Behind the wet end of a valve, a sleeve must keep drips away from springs and bearings. Depths run from the front of the bore that holds it.
- Inside it, a 15.96 mm steel shaft turns 60° back and forth, about fifty times a day.
- Around it sits an O-ring, 18 mm inside and 2 mm thick, in a 21.2 mm bore. The ring is slid on from the sleeve's front end.
- In front, a fixed cover with a 16.8 mm hole closes the bore at 0 and must hold the sleeve in.
- Behind, a loose bearing ring begins at 2.7 mm when seated, and must not be pinched.
- Drips without pressure: water, salt buffers, alcohols, acetonitrile; 4 to 60 °C. Drag must be low.
- 500 a year, plus spares for service.

An O-ring rubbing straight on the shaft would drag and wear, so the sleeve does the sliding and the O-ring only presses it inwards. PTFE has low friction and resists all the liquids listed.

The bore is 15.9 mm, 0.06 mm tight on the shaft, and the O-ring's squeeze keeps it tight as the PTFE creeps. The outside is 18 mm to match the O-ring. That leaves a wall of 1.05 mm, thin enough to follow the shaft yet stiff enough to turn.

A length of 2.5 mm leaves 0.2 mm of end play before the bearing ring.

The front end tapers at 20° over 0.6 mm, with rounded corners, so the O-ring slides on without being nicked. Enough flat face remains outside the 16.8 mm hole for the cover to hold the sleeve. The whole shape is turned from rod in one chucking, which keeps bore and outside concentric.

The model, in CadQuery:

```python
"""Isolation seal."""

from math import cos, radians, sin, tan
import cadquery as cq

SEAL_BORE = 15.9
SEAL_D = 18
SEAL_T = 2.5
SEAL_LEAD, SEAL_LEAD_ANGLE, SEAL_BLEND, SEAL_EDGE = 0.6, 20, 0.5, 0.2  # the O-ring slides on over this rounded lead-in
SEAL_NOSE = SEAL_D - 2 * SEAL_LEAD * tan(radians(SEAL_LEAD_ANGLE))

# distances from the section's corners to the ends of their arcs
edge_run = SEAL_EDGE * tan(radians(90 - SEAL_LEAD_ANGLE) / 2)
blend_run = SEAL_BLEND * tan(radians(SEAL_LEAD_ANGLE) / 2)
lead_x, lead_z = sin(radians(SEAL_LEAD_ANGLE)), -cos(radians(SEAL_LEAD_ANGLE))

seal = (
    cq.Workplane("XZ")
    .moveTo(SEAL_BORE / 2, 0)
    .lineTo(SEAL_NOSE / 2 - edge_run, 0)
    .tangentArcPoint((SEAL_NOSE / 2 + edge_run * lead_x, edge_run * lead_z), relative=False)
    .lineTo(SEAL_D / 2 - blend_run * lead_x, -SEAL_LEAD - blend_run * lead_z)
    .tangentArcPoint((SEAL_D / 2, -SEAL_LEAD - blend_run), relative=False)
    .lineTo(SEAL_D / 2, -SEAL_T)
    .lineTo(SEAL_BORE / 2, -SEAL_T)
    .close()
    .revolve(360, (0, 0, 0), (0, 1, 0))
)

result = seal
```
